- The straight part of a robot's upper arm, between the turned end pieces at shoulder and elbow.
- Each end piece has a plug 93.5 mm across and 30 mm long. The shoulders behind the plugs face each other 374 mm apart.
- Each plug has four M5 threads, 15 mm from its shoulder and 90° apart, in line from end to end.
- Power and data cables run through the middle.
- Loads: 440 N m of bending at the shoulder's peak torque. Twisting stays below that.
- With the loaded arm stretched out, 240 N m acts steadily. The tool, about 0.95 m further on, should not sag by more than 2 mm through this part's bending.
- Sixty a year, under a cloth cover.

Sag decides here, not strength. A drawn tube of 100 × 3 mm in 6063-T6 bends by 240,000 × 374 / (70,000 × 1.08 million) = 1.2 mrad, which is about 1.1 mm at the tool. A 70 × 3 mm tube would give three times as much. Peak torque makes only 20 MPa, or about 22 MPa across the screw holes.

The tube is stock, so the part is sawn to 374 mm and drilled in a jig. Its 94 mm bore leaves 0.25 mm round each plug for epoxy. Drawn tube varies in its bore, and the glue line takes that up without any boring. Even 440 N m of twist puts only about 1 MPa on the bond.

Four 5.5 mm holes at each end, 15 mm in, pass M5 screws into the plugs as a second hold. The jig drills both ends in one setting, so that the holes stay in line from end to end. That alone doesn't align the couplings: with 0.25 mm of play round screws and plugs, each end piece could sit 0.3° twisted and 0.25 mm off centre. A second jig must therefore hold both end pieces in line while the epoxy cures; the screws are tightened afterwards.

The model, in build123d:

```python
"""Upper tube."""

from dataclasses import dataclass
from build123d import *

UPPER_ARM = 580             # J2 to J3


@dataclass(frozen=True)
class Joint:
    """One size of joint. Its z runs from the coupling face, through gear and motor, to the cap."""
    barrel: float           # across the housing
    length: float           # coupling face to the top of the cap
    cap: float              # height of the cap
    port_z: float           # coupling face to the axis of the side port
    port: float             # across the port
    spigot: float           # across the spigot that enters a port
    deep: float             # length of that spigot
    radial: tuple           # coupling screws: count, thread, length
    case: tuple             # screws into the housing: count, thread, length, circle
    cartridge: float        # across the cartridge
    roller: tuple           # crossed roller bearing: bore, outside, width
    clamp: float            # thickness of the clamp ring
    flange: float           # thickness of the bearing housing's flange
    output: tuple           # screws of the output ring: count, thread, length, circle
    spline: tuple           # rigid ring of the gear: outside, pitch diameter, flange width
    gear: tuple             # its screws: count, thread, length, circle
    hub: float              # thickness of the hub's flange
    cup: float              # rigid ring's face to the flexspline's flange
    motor: tuple            # screws through the flexspline's flange: count, thread, length, circle
    stator: tuple           # outside, bore, length
    body: float             # across the motor housing
    ball: tuple             # rotor bearings: bore, outside, width
    tube: tuple             # cable tube: outside, bore
    steady: tuple           # its bearing: bore, outside, width
    brake: tuple            # outside, screw circle
    seat: tuple             # screws of the brake seat: count, thread, length, circle
    posts: float            # circle of the drive board's screws
    board: float            # across the drive board
    lift: float             # encoder reader to drive board
    ratio: int
    lip: float              # across the rotor's shaft seal
    wire: float             # across a phase wire

    reach = property(lambda j: j.barrel / 2 + j.deep + 1)       # joint axis to the face of the port
    gap = property(lambda j: j.case[1] + 1)                     # room for screw heads before the clamp ring
    race = property(lambda j: j.gap + j.clamp)                  # front of the crossed roller bearing
    front = property(lambda j: j.race + j.flange)               # front of the housing
    back = property(lambda j: j.length - j.cap)                 # back of the housing
    ring = property(lambda j: j.race + j.roller[2] + 1 + j.hub)  # face of the rigid ring
    flex = property(lambda j: j.ring + j.cup)                   # front of the flexspline's flange
    mount = property(lambda j: j.flex + FLEX_FLANGE)            # front of the motor housing's flange
    coil = property(lambda j: j.mount + 3)                      # front of the stator
    tail = property(lambda j: j.coil + j.stator[2] + 3)         # back of the motor housing
    rest = property(lambda j: j.tail + j.ball[2] + 2)           # back of the brake seat
    carrier = property(lambda j: j.rest + BRAKE + 1)            # front of the encoder carrier
    track = property(lambda j: j.carrier + 10)                  # front of both encoder rings
    reader = property(lambda j: j.rest + STANDOFF)                # front of the encoder reader
    drive = property(lambda j: j.reader + BOARD + j.lift)       # front of the drive board
    nose = property(lambda j: j.roller[0] + 0.4 * (j.roller[1] - j.roller[0]))   # track of the output seal
    seal = property(lambda j: j.roller[0] + 0.8 * (j.roller[1] - j.roller[0]))   # its seat
    pilot = property(lambda j: j.tube[0] + 10)                  # hub's boss in the output ring
    cavity = property(lambda j: j.spline[0] + 3)                # bore round the gear
    lug = property(lambda j: round(0.38 * j.motor[2]))          # thickness of the motor housing's flange
    ledge = property(lambda j: min(j.cavity, j.roller[1] - 6))  # bore of the shoulder behind the crossed roller bearing
    lap = property(lambda j: j.mount - 5.5)                     # floor of the front rotor bearing's pocket
    fore = property(lambda j: j.lap + WAVE)                     # front of the front rotor bearing, which floats
    aft = property(lambda j: j.tail - 2 + RETAINER)             # front of the rear rotor bearing, which is fixed
    land = property(lambda j: j.rest - CARRIER_PILOT * j.cooled)    # back of the brake seat's rim
    hollow = property(lambda j: j.port - 2 * j.radial[2] - 2)   # bore of a spigot
    rim = property(lambda j: j.barrel - 18)                     # bore that the cap sits in
    rise = property(lambda j: j.body / 2 + 4.5)                 # radius at which the motor's wires rise
    cooled = property(lambda j: j.lift > SPACER)                # its board lies on a carrier that takes its heat


FLEX_FLANGE, BRAKE, STANDOFF, BOARD, SPACER = 3, 15, 30, 1.6, 4     # lengths along a joint
WAVE = 1
RETAINER = 2.5
CARRIER_PILOT = 1.5                             # height of the brake seat's boss that centres the board carrier
CARRIER_FLOOR = 4
GAP_PAD = 2
LARGE = Joint(barrel=156, length=195, cap=20, port_z=100, port=140, spigot=124, deep=18, radial=(8, 6, 16), case=(8, 5, 25, 145), cartridge=134,
              roller=(80, 120, 16), clamp=6, flange=8, output=(12, 6, 25, 62), spline=(110, 81, 17), gear=(12, 5, 25, 100), hub=9, cup=34,
              motor=(12, 5, 20, 123), stator=(94, 58, 36), body=110, ball=(40, 52, 7), tube=(25, 21), steady=(25, 32, 4), brake=(76, 67),
              seat=(3, 4, 16, 102), posts=83, board=100, lift=CARRIER_FLOOR + GAP_PAD, ratio=120, lip=47, wire=2.4)
MIDDLE = Joint(barrel=124, length=176, cap=17, port_z=100, port=110, spigot=96, deep=16, radial=(8, 5, 14), case=(8, 4, 20, 115), cartridge=106,
               roller=(60, 90, 13), clamp=6, flange=6, output=(10, 5, 20, 45), spline=(85, 63, 13), gear=(12, 4, 20, 76), hub=8, cup=27,
               motor=(12, 4, 16, 98), stator=(76, 46, 30), body=90, ball=(30, 42, 7), tube=(20, 17), steady=(20, 27, 4), brake=(72, 63),
               seat=(3, 3, 14, 83), posts=83, board=100, lift=CARRIER_FLOOR + GAP_PAD, ratio=100, lip=37, wire=2)
UPPER_TUBE = 100
TUBE_WALL = 3
PLUG, COLLAR = 30, 4        # a tube end: length in the tube, and of its collar
TAPER = 22                  # length of the cone from a link's root to its tube
THREADS = {3: (0.5, 3.4, 5.5), 4: (0.7, 4.5, 7), 5: (0.8, 5.5, 8.5), 6: (1, 6.6, 10), 8: (1.25, 9, 13), 10: (1.5, 11, 16)}


def outline(*corners):
    """Half section of a turned piece, from corners (diameter, z) or (diameter, z, chamfer)."""
    spots, points = [Vector(c[0] / 2, 0, c[1]) for c in corners], []
    for k, (corner, spot) in enumerate(zip(corners, spots)):
        near = (spots[k - 1], spots[(k + 1) % len(spots)])
        points += [spot + (other - spot).normalized() * corner[2] for other in near] if len(corner) > 2 else [spot]
    return Face(Wire.make_polygon(points))


def on_round(across, z, angle):
    """A place on a round face, looking outward."""
    return Rot(0, 0, angle) * Pos(across / 2, 0, z) * Rot(0, 90, 0)


def around(count, across, z):
    return [on_round(across, z, (k + 0.5) * 360 / count) for k in range(count)]


def hole(places, *corners):
    """Cuts a hole of this section at each place, down its z."""
    with Locations(*places):
        add(Solid.revolve(outline((0, corners[0][1]), *corners), 360, Axis.Z), mode=Mode.SUBTRACT)


def drilled(places, across, depth):
    hole(places, (across, 0), (across, -depth), (0, -depth))


def cleared(places, thread, depth):
    drilled(places, THREADS[thread][1], depth)


def tube_screws(across, z):
    return around(4, across, z)


UPPER_LENGTH = UPPER_ARM - LARGE.reach - MIDDLE.reach - 2 * COLLAR - TAPER
across = UPPER_TUBE
length = UPPER_LENGTH

with BuildPart() as tube:
    with BuildSketch():
        Circle(across / 2)
        Circle(across / 2 - TUBE_WALL, mode=Mode.SUBTRACT)
    extrude(amount=length)
    cleared(tube_screws(across, PLUG / 2) + tube_screws(across, length - PLUG / 2), 5, TUBE_WALL + 1)

result = tube.part
```
